This earth plate carries the housing's earth into a busbar joint and forms half of the end wall that the conductors pass through. From the centre of that wall, the joint needs a flat plate 3 mm thick and 103 mm high, its outer face 38.5 mm off centre, reaching 95 mm out; its end needs a round-ended notch 12 mm wide and 20 mm deep at mid-height for the joint's key. The opposite plate's half of the wall meets it on the centre line. The conductor pack is 24 mm wide and 51 mm high, with a 2.5 mm comb tail above and below it, and needs sealant all round. Bare tips have faces 26.5 mm off centre and need 8 mm of air. Brackets behind the wall offer M6 threads 21.5 mm off centre and 41 mm above and below the middle, and their height varies slightly. Make 4,000 a year.

One bent sheet gives both the flat plate for the joint and the foot for the wall, so the earth path has no extra contact. I cut it from 3 mm 5052-H32, which bends well, and leave it bare because paint would insulate the contact faces. The inside bend radius is 4 mm.

The foot runs to the centre line and has half of a 28 x 58 mm window. That leaves 2 mm beside the pack and 1 mm beyond the comb tails for sealant. Its bolt slots are 6.4 mm wide, to hold the plate's distance from the tips, and 8 mm long in height, where the brackets vary. The inner face stands 35.5 mm off centre, 9 mm from the nearest tip.

The key's notch is 12 mm wide, 20 mm deep and round-ended, and leaves 91 x 3 = 273 mm² for the earth current. The free corners are rounded to 6 mm.

CAD program (CadQuery, mm):

```python
"""Neutral ear. The earth ear beside the neutral. Its notch marks that side, and an elbow that is turned over won't enter the joint pack."""

import cadquery as cq

HEIGHT = 103
WALL = 3  # cover web and rail flanges
POLES = ["L1", "L2", "L3", "N"]  # from the outside of the turn inward
BAR_W = 50
BAR_T = 5
SLEEVE_T = 0.5  # four layers of film
PACK_PITCH = BAR_T + 2 * SLEEVE_T
PACK_T, PACK_H = len(POLES) * PACK_PITCH, BAR_W + 2 * SLEEVE_T
EDGE_GAP = 2
RAIL_H = PACK_H + 2 * EDGE_GAP
COVER_H = (HEIGHT - RAIL_H) / 2
EAR_T, EAR_BEND_R, EAR_L, EAR_SPAN, CORNER_R = 3, 4, 95, 77, 6
THROAT_W, THROAT_H, THROAT_R = PACK_T + 4, PACK_H + 7, 2  # window round the pack; above and below it the feet meet
KEY_W, KEY_L = 12, 20  # notch in the neutral's ear for the joint pack's key, which stops a plain ear this far short
BRACKET_H = COVER_H - WALL
BOLT_SLOT_W, BOLT_SLOT_L = 6.4, 8  # close across the leg, to centre the ears; long where the housing's sizes add up
EAR_BOLT_Y, EAR_BOLT_Z = 21.5, HEIGHT / 2 - BRACKET_H / 2  # from the middle of the pack


def make_earth_ear():
    """Bare plate that carries the earth into the joint pack; its foot is one half of the end wall."""
    ear = (
        cq.Workplane("XY")
        .polyline([
            (0, 0),
            (EAR_T, 0),
            (EAR_T, EAR_SPAN / 2 - EAR_T),
            (EAR_L, EAR_SPAN / 2 - EAR_T),
            (EAR_L, EAR_SPAN / 2),
            (0, EAR_SPAN / 2),
        ])
        .close()
        .extrude(HEIGHT / 2, both=True)
    )
    ear = ear.edges("|Z and <X and >Y").fillet(EAR_BEND_R + EAR_T)
    ear = (
        ear.edges("|Z")
        .edges(cq.selectors.NearestToPointSelector((EAR_T, EAR_SPAN / 2 - EAR_T, 0)))
        .fillet(EAR_BEND_R)
    )
    ear = ear.edges("|Y and >X").fillet(CORNER_R)

    throat = cq.Workplane("YZ").rect(THROAT_W, THROAT_H).extrude(EAR_T).edges("|X").fillet(THROAT_R)
    bolt_slots = (
        cq.Workplane("YZ")
        .pushPoints([(EAR_BOLT_Y, EAR_BOLT_Z), (EAR_BOLT_Y, -EAR_BOLT_Z)])
        .slot2D(BOLT_SLOT_L, BOLT_SLOT_W, 90)
        .extrude(EAR_T)
    )
    return ear.cut(throat).cut(bolt_slots)


key_notch = cq.Workplane("XZ").center(EAR_L, 0).slot2D(2 * KEY_L, KEY_W).extrude(-EAR_SPAN / 2)

result = make_earth_ear().cut(key_notch)
```
